- Job: carry a code disc and a turn-counting magnet on a motor shaft, and clamp the rear bearing's inner ring. Datum: that ring's rear face z = 0, rearward positive.
- Bearing inner ring: 8 mm bore, 12.5 mm outside; the seal beyond it must not be touched.
- Shaft: 8.008 mm, ends at z = 3.8, with an M3 thread 8 deep for a stainless cap screw (head 5.5 x 3).
- Disc: glass, 14 mm bore, 1 mm thick, front face at z = 8.3. It is centred within 0.005 mm on the turning shaft, then bonded.
- Magnet: ring 12 x 6 x 2, front face at z = 7.3, read from the rear.
- A fixed lamp mount stands 10 mm from the axis up to z = 7.9.
- 6,000 rpm; forward shaft pull of 48 N.
- Make 60,000 a year.

The disc's face must not wobble, so the bore, the bearing face and the disc seat are turned in one chucking. Aluminium 6061 cuts quickly, adds little inertia and does not short the magnet's field as steel would.

The nose is 11 mm across, inside the 12.5 mm ring, so it presses on the ring and clears the seal. The bore's floor is at z = 4.2, which leaves 0.4 mm beyond the shaft's end: the screw's force goes into the bearing.

An 18.5 mm flange supports the disc and stays 0.75 mm clear of the lamp mount. The barrel above is 13.94 mm, so the disc can shift 0.03 mm each way while it is centred. The magnet drops into a 12.06 mm pocket in the rear and is bonded there before the hub is fitted. The screw's head sits below and within its 6 mm bore, so one screw on the axis clamps the hub and the bearing's ring, but it does not hold the magnet.

CAD program (CadQuery, mm):

```python
"""Encoder hub. Carries the disc and the turn-count magnet, and clamps the rear bearing's inner ring.

Here z runs rearward from the motor's mounting face: the ring's rear face, the brief's z = 0, is at z = 58.
"""

import cadquery as cq

M2, M25, M3, M4 = 2, 2.5, 3, 4
CLEAR = {M2: 2.4, M25: 2.9, M3: 3.4, M4: 4.5}
LEAD = 0.3  # lead-in chamfer of bores, spigots and journals
PAD_TO = 57.8
REAR_BEARING = (8, 22, 7, 12.5)  # 608-2RS
REAR_SEAT_DEEP = 6.8  # depth of the bearing's seat in the motor's rear bracket, measured from PAD_TO
REAR_BEARING_AT = PAD_TO - REAR_SEAT_DEEP
REAR_BEARING_TO = REAR_BEARING_AT + REAR_BEARING[2]
DISC_BORE = 14
DISC_AT = 66.3
DISC_PLAY = 0.06  # room to centre the tracks on the turning shaft before the bond cures
HUB_NOSE_D, HUB_NOSE_L, HUB_FLANGE_D, HUB_FLANGE_T, HUB_TO = 11, 2, 18.5, 1.5, 67.5
HUB_BORE_TO, HUB_SEAT_AT, HUB_PLAY = 62.2, 64.1, 0.02
COUNT_MAGNET, COUNT_MAGNET_AT = (12, 6, 2), 65.3  # outside, bore, height

nose, barrel, flange = HUB_NOSE_D / 2, (DISC_BORE - DISC_PLAY) / 2, HUB_FLANGE_D / 2
bore, pocket, head = (REAR_BEARING[0] + HUB_PLAY) / 2, COUNT_MAGNET[0] / 2 + 0.03, COUNT_MAGNET[1] / 2
flange_at = DISC_AT - HUB_FLANGE_T
fillet = 0.4

hub = (
    cq.Workplane("XZ")
    # The hub's outside, from the bearing to the rear end.
    .moveTo(nose, REAR_BEARING_TO)
    .lineTo(nose, REAR_BEARING_TO + HUB_NOSE_L)
    .lineTo(barrel, REAR_BEARING_TO + HUB_NOSE_L + barrel - nose)
    .lineTo(barrel, flange_at - fillet)
    .tangentArcPoint((barrel + fillet, flange_at), relative=False)
    .lineTo(flange, flange_at)
    .lineTo(flange, DISC_AT)
    .lineTo(barrel, DISC_AT)
    .lineTo(barrel, HUB_TO - 0.2)
    .lineTo(barrel - 0.2, HUB_TO)
    # magnet pocket, screw head, screw hole and shaft bore
    .lineTo(pocket, HUB_TO)
    .lineTo(pocket, COUNT_MAGNET_AT)
    .lineTo(head, COUNT_MAGNET_AT)
    .lineTo(head, HUB_SEAT_AT)
    .lineTo(CLEAR[M3] / 2, HUB_SEAT_AT)
    .lineTo(CLEAR[M3] / 2, HUB_BORE_TO)
    .lineTo(bore, HUB_BORE_TO)
    .lineTo(bore, REAR_BEARING_TO + LEAD)
    .lineTo(bore + LEAD, REAR_BEARING_TO)
    .close()
    .revolve(360, (0, 0), (0, 1))
)

result = hub
```
